A panel-washing robot has two track units, joined by two of these members under its control box.

- The track units' side plates, 3.42 mm thick, stand with their facing sides 310 mm apart. A washing head hooks over both plates with 0.5 mm of play a side, so this distance matters.
- Datum: the middle of the member's top face. Each plate is held by two M6 × 16 screws, 8 and 22 mm below the datum.
- The box's floor rests on the top face. Two M6 × 16 screws come down 127 mm either side of the datum, through 2.2 mm of floor and seal.
- Lifting the robot by a side handle bends each member with 15 N m.
- The top face is 66 mm above the glass; stay at least 20 mm clear of it.
- Wash water and sun. Every gram counts, as people carry the robot.
- 600 a year.

The length is what matters here, so I start from 20 × 30 mm flat bar in 6061, sawn and then milled to 310 mm. A folded sheet channel would be lighter, but it needs welded ends, which pull out of square.

The bar is far stronger than it need be, so nine 22 mm holes go through it at 27 mm pitch. They take out 185 g of some 500 g. What remains over and under a hole is 4 × 20 mm, with the two strips' middles 26 mm apart: 15 N m / 26 mm = 577 N, or 7 MPa. Webs of 5 mm stay between the holes.

All M6 threads are 18 mm deep; the screws reach 12.6 mm into the ends and 13.8 mm into the top. The row of holes stops 5 mm short of the top screws' threads. At 36 mm above the glass, the underside has ample room.

CAD program (CadQuery, mm):

```python
"""Cross member: y along it, z up; the origin is the middle of the bar, 15 mm below the datum."""

import cadquery as cq

MOUTH = 0.4
PITCH = {3: 0.5, 4: 0.7, 5: 0.8, 6: 1, 10: 1.5}
INNER_Y = 155
CROSS_W = 20
CROSS_H = 30
CROSS_PITCH = 14
CROSS_TAP = 18
CROSS_BORES, CROSS_BORE_D, CROSS_BORE_PITCH = 9, 22, 27  # they lighten the cross members
BOX_SCREW_Y = 127


def blind_hole(d, tapped, drill):
    """A tapped hole going down from z = 0, and the drilled room under it."""
    deep = tapped + 3
    return [(0, 0), (d / 2 + MOUTH, 0), (d / 2, -MOUTH), (d / 2, -tapped), (drill / 2, -tapped), (drill / 2, -deep), (0, -deep - 0.3 * drill)]


def tapped_hole(d, tapped):
    return (
        cq.Workplane("XZ")
        .polyline(blind_hole(d, tapped, d - PITCH[d]))
        .close()
        .revolve(360, (0, 0, 0), (0, 1, 0))
    )


bar = (
    cq.Workplane("XY")
    .box(CROSS_W, 2 * INNER_Y, CROSS_H)
    .copyWorkplane(cq.Workplane("YZ", origin=(CROSS_W / 2, 0, 0)))
    .rarray(CROSS_BORE_PITCH, 1, CROSS_BORES, 1)
    .hole(CROSS_BORE_D)
)

screw_hole = tapped_hole(6, CROSS_TAP)
for side in (-1, 1):
    end_hole = screw_hole.rotate((0, 0, 0), (1, 0, 0), -90 * side)
    for j in (-1, 1):
        bar = bar.cut(end_hole.translate((0, side * INNER_Y, j * CROSS_PITCH / 2)))
    bar = bar.cut(screw_hole.translate((0, side * BOX_SCREW_Y, CROSS_H / 2)))

result = bar
```
